- A robot's cable bundle, 31 mm across, rises through the middle of its greased turn drive. This part keeps cables and grease apart.
- Datum: lower end of the reducer's output carrier, heights upward.
- Carrier: bore Ø54, with an O-ring 53 x 3 in a Ø58.5 groove at height 11. It turns together with this part.
- Centre gear: bore Ø62 from height 21 to 142, turning much faster round this part.
- Head: bore Ø54 from height 147 to 165, entered from below. It must hold this part firmly.
- Both ends take push-in rubber grommets for a 48 mm bore, which narrow the way to 45 mm.
- The bundle twists ±180° inside and leans on the wall.
- 300 a year.

Three neighbours set three outside diameters. The top is Ø54.08, a press fit in the head's Ø54 bore. The middle is Ø57: it leaves 2.5 mm all round inside the fast gear, and is too large to follow the top into the head, which ends the press stroke. The foot is Ø53.7, so it slides into the carrier and squeezes the O-ring's 3 mm cord to 2.4 mm.

The bore is 47.6 mm throughout and takes the grommets. With their 45 mm opening the bundle fills 31² / 45² = 47%, which leaves it room to twist.

The thinnest wall is 3 mm, at the foot. Steel stands the rubbing of the bundle and the press fit at that thickness. The piece is turned from tube, so little is bored away. A 1 mm chamfer brings the foot's edge down to Ø51.7, smaller than the fitted O-ring's 52.5 mm, so the ring is not cut.

CAD program (build123d, mm):

```python
"""Guide tube. Its z is the brief's height plus 165: the carrier's lower end lies at z = 165."""

import math
from dataclasses import dataclass, replace
from functools import cache
from build123d import *

WAYS = {"+X": (1, 0, 0), "-X": (-1, 0, 0), "+Y": (0, 1, 0), "-Y": (0, -1, 0), "+Z": (0, 0, 1), "-Z": (0, 0, -1)}
PIPE_1_8, PIPE_1_4, PIPE_3_8 = 9.728, 13.157, 16.662  # ISO 7-1
PITCH = {3: 0.5, 4: 0.7, 5: 0.8, 6: 1, 8: 1.25, 10: 1.5, 12: 1.75, 16: 2, PIPE_1_8: 0.907, PIPE_1_4: 1.337, PIPE_3_8: 1.337}
TAP_DRILL = {3: 2.5, 4: 3.3, 5: 4.2, 6: 5, 8: 6.8, 10: 8.5, 12: 10.2, 16: 14, PIPE_1_8: 8.8, PIPE_1_4: 11.8, PIPE_3_8: 15.5}
CLEARANCE = {3: 3.4, 4: 4.5, 5: 5.5, 6: 6.6, 8: 9, 10: 11, 12: 13.5, 16: 17.5}  # ISO 273
SCREW_HEAD = {3: (5.5, 2.5), 4: (7, 3), 5: (8.5, 4), 6: (10, 5), 8: (13, 6), 10: (16, 8), 12: (18, 10), 16: (24, 14)}  # ISO 4762: head, key
WASHERS = {8: (8.4, 15, 1.6), 10: (10.5, 20, 2), 16: (17, 30, 3)}  # ISO 7092 and 7089, 300 HV: they keep a class 12.9 screw under 250 MPa on aluminium
LEAD_IN = 0.5  # chamfer on seats and turned edges
RAMP = (2, 30)  # length and angle of the lead-in that an O-ring passes; its mouth is 1.1 wider than the ring
PRESS = 0.04  # goes onto the radius of the top, which is pressed in
CORD, GLAND = 3, (4, 2.4)  # an O-ring's cord, and the width and depth of its groove: squeezed 20%, filled to 74%
DRILL_POINT = 0.3  # length of a 118 degree point, in diameters


def point(way, level, u=0, v=0):
    """The point at a level along an axis; u and v are the other two of x, y, z, in that order."""
    return Vector({"X": (level, u, v), "Y": (u, level, v), "Z": (u, v, level)}[way[-1]])


def facing(way, level=0, u=0, v=0):
    """The plane through that point which looks along the way."""
    return Plane(point(way, level, u, v), x_dir=point(way, 0, 1, 0), z_dir=WAYS[way])


def oblong(u0, u1, v0, v1, radius=0):
    """Corners (u, v, radius) of a rectangle."""
    return ((u0, v0, radius), (u1, v0, radius), (u1, v1, radius), (u0, v1, radius))


def contour(steps, edge=LEAD_IN, inside=False):
    """The (r, z) of a stepped shaft or bore, with its outer corners chamfered."""
    start, *rest = steps
    side = -1 if inside else 1
    radii = [d / 2 for d, _ in rest]
    levels = [start, *(z for _, z in rest)]
    chain = []
    for k, r in enumerate(radii):
        for near, z, way in ((k - 1, levels[k], 1), (k + 1, levels[k + 1], -1)):
            step = side * (r - radii[near]) if 0 <= near < len(radii) else edge
            size = step if step < 1.2 * edge else edge
            chain += [(r - side * size, z), (r, z + way * size)][::way] if size > 0 and r else [(r, z)]
    return [spot for k, spot in enumerate(chain) if not k or math.dist(spot, chain[k - 1]) > 1e-6]


@dataclass(frozen=True)
class Blank:
    """A lathe piece: outer and inner contour as (r, z), and grooves as (diameter, from, width, shaft)."""
    outside: tuple
    inside: tuple = ()
    grooves: tuple = ()


def blank(outside, inside=None, grooves=(), edge=LEAD_IN):
    return Blank(tuple(contour(outside, edge)), tuple(contour(inside, edge, True)) if inside else (), grooves)


@dataclass(frozen=True)
class Holes:
    """Like holes in a face that looks along the way. Kinds: drill, tap, ream, flat (a counterbore), seat (a fit with a lead-in),
    sealed (a seat with a ramp for an O-ring), gland (the groove for an O-ring of that bore)."""
    kind: str
    d: float
    way: str
    level: float
    depth: float
    spots: tuple = ((0, 0),)
    through: bool = False

    @property
    def floor(self):
        return self.level - self.depth * sum(WAYS[self.way])

    @property
    def drilled(self):
        """Depth of the tap drill."""
        return self.depth + 3 * PITCH[self.d]

    def places(self, frame=Location(), lift=0):
        return [frame * facing(self.way, self.level, *spot).offset(lift).location for spot in self.spots]

    def clear(self, level, depth, way=None):
        """The clearance holes that match these tapped ones."""
        return Holes("drill", CLEARANCE[self.d], way or self.way, level, depth, self.spots, True)

    def sunk(self, level, depth, way=None, washers=False):
        """The counterbores for their screws' heads, or for the washers under these."""
        d = WASHERS[self.d][1] + 1.5 if washers else math.floor(SCREW_HEAD[self.d][0] * 1.1 + 0.9)
        return Holes("flat", d, way or self.way, level, depth, self.spots)

    def threads(self):
        return [{"male": False, "d": self.d, "pitch": PITCH[self.d], "from": list(point(self.way, self.level, *spot)), "to": list(point(self.way, self.floor, *spot))} for spot in self.spots]


@dataclass(frozen=True)
class Teeth:
    """Involute teeth, 20 degrees, from start to end along Z."""
    module: float
    count: int
    start: float = 0
    end: float = 0
    backlash: float = 0.03  # comes off each tooth's thickness

    @property
    def radius(self):
        return self.module * self.count / 2

    @property
    def tip(self):
        return self.module * (self.count + 2)

    @property
    def root(self):
        return self.module * (self.count - 2.5)

    @property
    def bore(self):
        """Of a hub with these teeth inside, before broaching."""
        return self.module * (self.count - 1.6)

    @property
    def relief(self):
        """Of the neck behind a spline."""
        return round(self.root - 0.15, 1)

    def half_angle(self, r):
        """Half a tooth's thickness at that radius, in degrees."""
        pressure = math.radians(20)
        roll = math.acos(min(self.radius * math.cos(pressure) / r, 1))
        return math.degrees((math.pi * self.module / 2 - self.backlash) / (2 * self.radius) + math.tan(pressure) - pressure - math.tan(roll) + roll)


CENTRE_GEAR = Teeth(2.5, 87, 282, 307, 0.12)
CENTRE_GEAR_STEM = (186, (90, 200), (100, 215), (90, CENTRE_GEAR.start))
HUB_TOP = 330
GEAR_ROOF = 312
GUIDE_D = 54
GUIDE_BORE = 47.6
GUIDE_FOOT = 164
GUIDE_TUBE = blank((GUIDE_FOOT, (GUIDE_D - 0.3, CENTRE_GEAR_STEM[0] + 1), (57, GEAR_ROOF), (GUIDE_D + 2 * PRESS, HUB_TOP + 1)), (GUIDE_FOOT, (GUIDE_BORE, HUB_TOP + 1)), edge=1)


def outline(corners, plane=Plane.XY):
    """A sketch through corners (u, v) or (u, v, radius)."""
    with BuildSketch() as sketch:
        with BuildLine():
            Polyline(*[corner[:2] for corner in corners], close=True)
        make_face()
        for u, v, radius in (corner for corner in corners if len(corner) > 2 and corner[2]):
            fillet(sketch.vertices().sort_by_distance((u, v, 0))[0], radius)
    return plane * sketch.sketch


def prism(axis, start, end, corners, draft=0, mode=Mode.ADD):
    """Extrudes an outline along X, Y or Z; with draft it narrows toward the end."""
    plane = facing({"X": "+X", "Y": "-Y", "Z": "+Z"}[axis], start)
    along = point(axis, end - start).normalized()
    face = outline(corners, plane).face()
    face = face if face.normal_at().dot(along) > 0 else -face
    return extrude(face, abs(end - start), dir=along, taper=draft, mode=mode)


def revolved(profile, plane=Plane.XY, mode=Mode.ADD):
    """Revolves a closed profile of (r, z) about the plane's normal."""
    return revolve(outline(profile, Plane(plane.origin, plane.x_dir, -plane.y_dir)), Axis(plane.origin, plane.z_dir), mode=mode)


def solid_of(chain, plane=Plane.XY, mode=Mode.ADD):
    """Revolves an outer contour of (r, z), closed to the axis."""
    return revolved([(0, chain[0][1]), *chain, (0, chain[-1][1])], plane, mode)


def stepped(steps, plane=Plane.XY, edge=0, mode=Mode.ADD):
    return solid_of(contour(steps, edge), plane, mode)


def groove(d, start, width, outside):
    revolved(oblong(d / 2, outside / 2 + 0.1, start, start + width), mode=Mode.SUBTRACT)


def turned(blank):
    """A lathe piece with its grooves."""
    if blank.inside:
        revolved([*blank.outside, *blank.inside[::-1]])
    else:
        solid_of(blank.outside)
    for sizes in blank.grooves:
        groove(*sizes)


@cache
def hole_cutter(holes):
    """One hole, from z = 0 down."""
    r, depth = holes.d / 2, holes.depth
    if holes.kind == "gland":
        chain = [(r + (CORD + side * GLAND[0]) / 2, z) for side, z in ((1, 0), (1, -depth), (-1, -depth), (-1, 0))]
    elif holes.kind == "seat":
        chain = [(r + LEAD_IN, 0), (r, -LEAD_IN), (r, -depth), (0, -depth)]
    elif holes.kind == "sealed":
        chain = [(r + RAMP[0] * math.tan(math.radians(RAMP[1])), 0), (r, -RAMP[0]), (r, -depth), (0, -depth)]
    elif holes.through or holes.kind == "flat":
        chain = [(r, 0), (r, -depth), (0, -depth)]
    elif holes.kind == "drill":
        chain = [(r, 0), (r, -depth), (0, -depth - DRILL_POINT * holes.d)]
    else:
        core, deep = (TAP_DRILL[holes.d], holes.drilled) if holes.kind == "tap" else (holes.d - 0.2, depth + 0.5)
        chain = [(r, 0), (r, -depth), (core / 2, -depth), (core / 2, -deep), (0, -deep - DRILL_POINT * core)]
    with BuildPart() as cutter:
        revolved(chain if holes.kind == "gland" else [(0, 0), *chain])
    return cutter.part


def machine(cuts, frame=Location()):
    """Cuts the lands, then the holes."""
    holes = []
    for cut in cuts:
        if isinstance(cut, Holes):
            holes += [place * hole_cutter(cut) for place in cut.places(frame)]
            continue
        with BuildSketch(frame * facing(cut.way, cut.level, *cut.centre).location) as land:
            if isinstance(cut.size, tuple):
                RectangleRounded(*cut.size, cut.cutter / 2)
            else:
                Circle(cut.size / 2)
        extrude(land.sketch, cut.height, mode=Mode.SUBTRACT)
    if holes:
        add(holes, mode=Mode.SUBTRACT)


@cache
def make_round(outside, inside=None, cuts=(), key=None, edge=0):
    """A bought round part; its tapped holes are plain."""
    with BuildPart() as part:
        stepped(outside, edge=edge)
        if inside:
            stepped(inside, mode=Mode.SUBTRACT)
        if key:
            prism("Z", inside[0], inside[1][1], oblong(0, key.roof, -key.width / 2, key.width / 2), mode=Mode.SUBTRACT)
        machine(replace(cut, through=True) for cut in cuts)
    return part.part


PIECES, BODIES, COPIES = {}, {"base": []}, {}


def listed(name, body, places, shape, entry):
    """Enters copies of a piece in the parts list and on their body (one body for all, or one for each), and places them."""
    places = [places] if isinstance(places, Location) else list(places)
    PIECES[name] = entry
    COPIES[name] = [f"{name}-{k + 1}" for k in range(len(places))]
    for copy, owner in zip(COPIES[name], [body] * len(places) if isinstance(body, str) else body):
        BODIES.setdefault(owner, []).append(copy)
    return [place * shape for place in places]


def bought(name, body, places, shape, title, grams=None, finish="steel", material="steel", threads=(), flexible=False):
    entry = {"bought": title, "finish": finish, "material": material, "grams": grams, "threads": list(threads), "flexible": flexible}
    return listed(name, body, places, shape, {word: value for word, value in entry.items() if value})


def washers(name, body, places, size, d, thickness):
    return bought(name, body, places, make_round((0, (d, thickness)), (0, (size + 0.4, thickness))), f"large washer M{size}, {d} x {thickness}")


piece = GUIDE_TUBE
cuts = ()

with BuildPart() as part:
    turned(piece)
    machine(cuts)

result = part.part
```
